When a robot's shoulder runs past its limit, something on the link arm has to meet the column. This part carries a polyurethane buffer on each end for that. The datum is the point midway between the two mounting threads, on the arm's machined pad; the shoulder axis is 128 mm away.

Requirements:
- Pad: 56 x 26 mm, two M12 threads 24 mm apart, square to the radius, 20 mm usable.
- Buffers: bought, 36 mm wide, 50 high, 50 long, each with two M5 screws 26 mm apart up its middle.
- The column's anvils lie 83 mm to either side at the two stops, and span 96 to 154 mm from the axis.
- A barrel of 112 mm radius turns past on the inside. The column's wall is 57 mm above the pad.
- Load: 2,500 N·m at the shoulder, from either side.
- 300 a year.

The anvils and the buffers fix the length: 2 × (83 - 50) = 66 mm. A buffer's back measures 36 x 50 mm, and flat bar comes at 35 x 50. So I saw 66 mm lengths of S355 bar, and only holes remain to be made.

Centred on its screws, the block would reach in to 128 - 17.5 = 110.5 mm and foul the 112 mm barrel. I set it 5 mm outward, which leaves 3.5 mm.

The buffers then press at 133 mm from the axis, with 2,500 / 0.133 = 18.8 kN. Two M12 screws of grade 12.9 through the full height, tightened to about 70 kN each, hold 21 kN by friction at 0.15. The force passes 5 mm outside the screws, and this twist puts 18.8 × 5 / 24 = 3.9 kN on each, square to its 9.4 kN share. Together that is 10.2 kN of the 10.5 kN that each screw holds, with only 3% to spare. A torque wrench can leave a screw a fifth looser, and it then holds only 8.4 kN, so I don't count on friction alone: in a hard run-in the block may slip. It slips only until the screws meet the sides of their holes, which have 1.5 mm of play. Even with no friction at all, 10.2 kN on a thread's core of 76 mm² is 134 MPa of shear, about a fifth of what grade 12.9 stands, so the stop still carries its load. A block that has slipped is set square again, with new screws. The 50 mm height stays 7 mm clear of the column's wall, and the screws' heads pass beyond that wall's edge.

Each end has two M5 threads, 9 mm deep. With their drill points they stop about 3 mm short of the 13.5 mm screw holes.

The model, in build123d:

```python
"""Stop block."""

import math
from types import SimpleNamespace as Sizes
from typing import NamedTuple
from build123d import *

PITCH = {3: 0.5, 4: 0.7, 5: 0.8, 6: 1, 8: 1.25, 10: 1.5, 12: 1.75, 36: 1.5}
CLEARANCE = {3: 3.4, 4: 4.5, 5: 5.5, 6: 6.6, 8: 9, 10: 11, 12: 13.5, 16: 18}
COUNTERBORE = {4: 8, 5: 9.5, 6: 11, 10: 18}
DRILL_POINT = math.tan(math.radians(20))  # height of a 140 degree point, per mm of radius
STOCK = 3  # the holes' cutters start 1 mm more than this above their face


class Holes(NamedTuple):
    """A pattern of like holes. The face's z points out of the metal."""
    face: Plane
    at: list
    d: float
    depth: float
    kind: str  # drilled, tapped or reamed
    through: bool = True
    sink: tuple = ()  # counterbore: diameter, depth; depth 0 is a 90 degree countersink

    @property
    def drill(self):
        under = PITCH[self.d] if self.kind == "tapped" else 0.2 if self.kind == "reamed" else 0
        return round(self.d - under + 0.001, 1)

    @property
    def drill_depth(self):
        return self.depth if self.through else self.depth + {"tapped": 3 * PITCH.get(self.d, 1), "reamed": 2, "drilled": 0}[self.kind]


def tapped(face, at, m, depth, through=False):
    return Holes(face, at, m, depth, "tapped", through)


def clear(face, at, m, depth, sunk=0):
    return Holes(face, at, CLEARANCE[m], depth, "drilled", True, (COUNTERBORE[m], sunk) if sunk else ())


def up(z, x=0, y=0):
    return Plane((x, y, z), (1, 0, 0), (0, 0, 1))


def front(x, y=0, z=0):
    return Plane((x, y, z), (0, 1, 0), (1, 0, 0))


def rear(x, y=0, z=0):
    return Plane((x, y, z), (0, 1, 0), (-1, 0, 0))


BLOCK_BUFFER = Sizes(width=36, height=50, length=50, foot=6, m=5, screws=[(0, 13), (0, -13)])
STOP_BLOCK = Sizes(angle=28, r=128, out=5, length=66, width=35, height=50, seat=107, screws=[(12, 0), (-12, 0)])  # its middle lies so far out from its screws
BLOCK_HOLES = clear(up(STOP_BLOCK.height), STOP_BLOCK.screws, 12, STOP_BLOCK.height)
BLOCK_END_TAPS = [tapped(end(side * STOP_BLOCK.length / 2, STOP_BLOCK.out, STOP_BLOCK.height / 2), BLOCK_BUFFER.screws, 5, 9) for end, side in ((front, 1), (rear, -1))]


def half_section(outline):
    """The sketch of a turned shape: (radius, z) corners, with a third number where one is rounded."""
    with BuildSketch(Plane.XZ) as sketch:
        Polygon(*[p[:2] for p in outline], align=None)
        for r, z, radius in (p for p in outline if len(p) == 3):
            fillet(sketch.vertices().sort_by_distance((r, z, 0))[0], radius)
    return sketch.sketch.face()


def hole_outline(holes):
    r, depth, over = holes.d / 2, holes.depth, STOCK + 1
    mouth = [(0, over), (r, over)]
    if holes.sink:
        wide, sunk = holes.sink[0] / 2, holes.sink[1]
        mouth = [(0, over), (wide, over), (wide, -sunk), (r, -sunk if sunk else r - wide)]
    if holes.through:
        return mouth + [(r, -depth - 1), (0, -depth - 1)]
    core = holes.drill / 2
    foot = [(r, -depth), (core, -depth)] if core < r else []
    return mouth + foot + [(core, -holes.drill_depth), (0, -holes.drill_depth - core * DRILL_POINT)]


def drill(*patterns):
    for holes in patterns:
        tool = Solid.revolve(half_section(hole_outline(holes)), 360, Axis.Z)
        add([holes.face.location * Pos(x, y) * tool for x, y in holes.at], mode=Mode.SUBTRACT)


with BuildPart() as stop:
    with Locations((0, STOP_BLOCK.out)):
        Box(STOP_BLOCK.length, STOP_BLOCK.width, STOP_BLOCK.height, align=(Align.CENTER, Align.CENTER, Align.MIN))
    drill(BLOCK_HOLES, *BLOCK_END_TAPS)

result = stop.part
```
